A walking robot's ring-shaped body is closed by panels between its hips. This one also lets the supply cable out. Number needed: two a year.

Measured from the ring centre and the body's underside, with x toward the first hip:
- The panel follows an outline of 290 mm over the flats with 115 mm corner radii, from one hip's roll axis to the next, 60° on.
- It stands between ledges at heights 1 and 43 mm and must stay loose there.
- Two upright ABS cleats, 3 mm thick, keep it from falling outward. They are solvent-bonded to its inner face, where the corner's arc faces 5° and 49° from x, and their tenons stand loosely in recesses of the body's lower and upper plates.
- At each end a 22 mm hub turns through the wall. Its axis is 16 mm to the clockwise side of the flat's middle, at height 22 mm.
- The cable leaves at (127.5, 78.3), heading 32° from x, at height 12.2 mm. It is 6.2 mm thick and arrives with its plugs and rubber grommet already on. The grommet fits a 10 mm hole in a 1 mm panel.
- Cable pull is taken elsewhere. The panel carries no load.

Since the panel carries nothing, the grommet's groove can set its thickness: 1 mm. I cut it from ABS sheet and bend it warm to the outline, which needs only a simple former.

It is 41.7 mm high, so 0.3 mm stays free between the ledges. Each end stops 0.5 mm short of the roll axis and has half of a 25 mm hole, leaving 1.5 mm all round the turning hub.

A plain 10 mm hole would not pass the finished plugs. The hole therefore opens downward in a slot 8 mm wide, through the panel's lower edge. The 6.2 mm cable is laid in from below and the grommet settles in the round part. The ledge then closes the slot's mouth.

The model, in CadQuery:

```python
"""Tether wall."""

import math
import cadquery as cq

LIMBS = 6
ROLL_Y = -16  # the roll axis lies beside the middle of its flat
RING_H = 44
ROLL_Z = RING_H / 2
FLAT_R = 145
CORNER_R = 115
PLATE_T = 3
LEDGE = 1
SEAT_DEPTH = 1
SEAT_Z = PLATE_T - SEAT_DEPTH
OUTER_T = 1
WALL_PLAY = 0.3
WALL_H = RING_H - 2 * LEDGE - WALL_PLAY  # loose between the ledges, which never clamp it
WALL_HUB_D, WALL_SEAM = 25, 1
TETHER_ANGLE = 92
KEYHOLE_W = 8
GROMMET_HOLE = 10
CLIP_BORE = 6
CLIP_T = 1.2
ANCHOR_T = 6
TETHER_Z = SEAT_Z + ANCHOR_T + CLIP_T + CLIP_BORE / 2

ARC_CENTRE = (0, (FLAT_R - CORNER_R) / math.cos(math.radians(30)), 0)
TETHER_BAY = 360 / LIMBS


def turn(body, angle):
    """The body turned about the ring's axis."""
    return body.rotate((0, 0, 0), (0, 0, 1), angle)


def rim(inset):
    """The ring's outline, as high as the wall: a flat at each hip and a wide arc between."""
    corner_d = 2 * (FLAT_R - inset) / math.cos(math.radians(30))
    outline = (
        cq.Workplane("XY", origin=(0, 0, LEDGE))
        .polygon(LIMBS, corner_d)
        .extrude(WALL_H)
        .edges("|Z")
        .fillet(CORNER_R - inset)
    )
    return turn(outline, 30)


def make_outer_wall():
    """One of six panels, from one roll axis to the next."""
    hips = [360 / LIMBS * i for i in (0, 1)]
    wall = rim(0).cut(rim(OUTER_T))
    for hip, side in zip(hips, (1, -1)):
        half = (
            cq.Workplane("XY")
            .box(2 * FLAT_R, 2 * FLAT_R, 2 * RING_H, centered=(False, True, True))
            .translate((0, ROLL_Y + side * (WALL_SEAM / 2 + FLAT_R), 0))
        )
        wall = wall.intersect(turn(half, hip))
    hub = (
        cq.Workplane("YZ", origin=(FLAT_R, ROLL_Y, ROLL_Z))
        .circle(WALL_HUB_D / 2)
        .extrude(3 * OUTER_T, both=True)
    )
    for hip in hips:
        wall = wall.cut(turn(hub, hip))
    return wall


# a keyhole, so that the finished tether is laid in
keyhole = (
    cq.Workplane("XZ", origin=(0, CORNER_R, TETHER_Z))
    .circle(GROMMET_HOLE / 2)
    .extrude(3 * OUTER_T, both=True)
    .moveTo(0, -TETHER_Z / 2)
    .rect(KEYHOLE_W, TETHER_Z)
    .extrude(3 * OUTER_T, both=True)
)
keyhole = turn(keyhole, TETHER_ANGLE - 90).translate(ARC_CENTRE)

result = make_outer_wall().cut(turn(keyhole, -TETHER_BAY))
```
